Two deck covers of 3 mm sheet meet on the centre line of a vehicle, behind its mast. They sag there if someone steps on them, so they need support across the vehicle and along their seam. Count on 1 kN from a foot, anywhere.

Datum: the centre line, at the cross line behind the mast; x runs to the rear. Walls 12 mm thick cross that line at y ±286 and ±776, and the end wall's middle lies at x 211. All end at one height, on which the covers lie. They may be notched up to 15 mm deep and 90 mm wide. Hoses rise 60 mm in front of the cross line. The support must come out for service. Yearly need: 30.

One flat T does both jobs: a bar 60 mm wide and 1,580 mm long across the vehicle, and a stem 80 mm wide that runs back under the seam to the end wall. A separate strip under the seam would need a joint of its own at the bar.

The longest free span is 572 mm between the inner walls. A foot in its middle gives 1,000 × 572/4 = 143 N·m. The bar is 10 mm thick, with 1,000 mm³, so it sees at most 143 MPa, well inside S355.

The T lies in notches 10 mm deep, flush with the wall tops. Five M6 countersunk screws hold it, one over each wall, with their heads 0.5 mm below the face so the covers lie flat. R40 fillets join stem and bar. It is laser-cut, then drilled and countersunk in a jig.

The model, in CadQuery:

```python
"""Rear bearer. It lies in notches of five walls, and carries both rear decks behind the mast and along their seam.

Here x counts from the vehicle's middle, so the brief's cross line lies at x = 500; the top face lies at z = 0.
"""

import cadquery as cq

WALL = 12
END_X, SIDE_Y, SPINE_Y = 705, 770, 280  # inner faces
BEARER_W = 60
BEARER_T = 10
REAR_BEARER_X, SEAM_BEARER_W = 500, 80  # behind the mast, and from there under the rear decks' seam
SIDES = (-1, 1)
END_MID, SIDE_MID, SPINE_MID = END_X + WALL / 2, SIDE_Y + WALL / 2, SPINE_Y + WALL / 2
REAR_BEARER_HOLES = [(REAR_BEARER_X, s * y) for s in SIDES for y in (SPINE_MID, SIDE_MID)] + [(END_MID, 0)]

front, back, side, tail = REAR_BEARER_X - BEARER_W / 2, REAR_BEARER_X + BEARER_W / 2, SIDE_Y + WALL + 8, END_X + WALL + 8
half = [(front, side), (back, side), (back, SEAM_BEARER_W / 2), (tail, SEAM_BEARER_W / 2)]

result = (
    cq.Workplane("XY")
    .polyline(half + [(x, -y) for x, y in half[::-1]])
    .close()
    .extrude(-BEARER_T)
    .edges("|Z exc (<Y or >Y or >X)")
    .fillet(40)
    .edges("|Z and (<Y or >Y or >X)")
    .fillet(3)
    # Holes for ISO 10642 M6 screws, whose heads lie 0.5 under the face.
    .pushPoints(REAR_BEARER_HOLES)
    .cskHole(2 * 3.3, 2 * 7.22, 90)
)
```
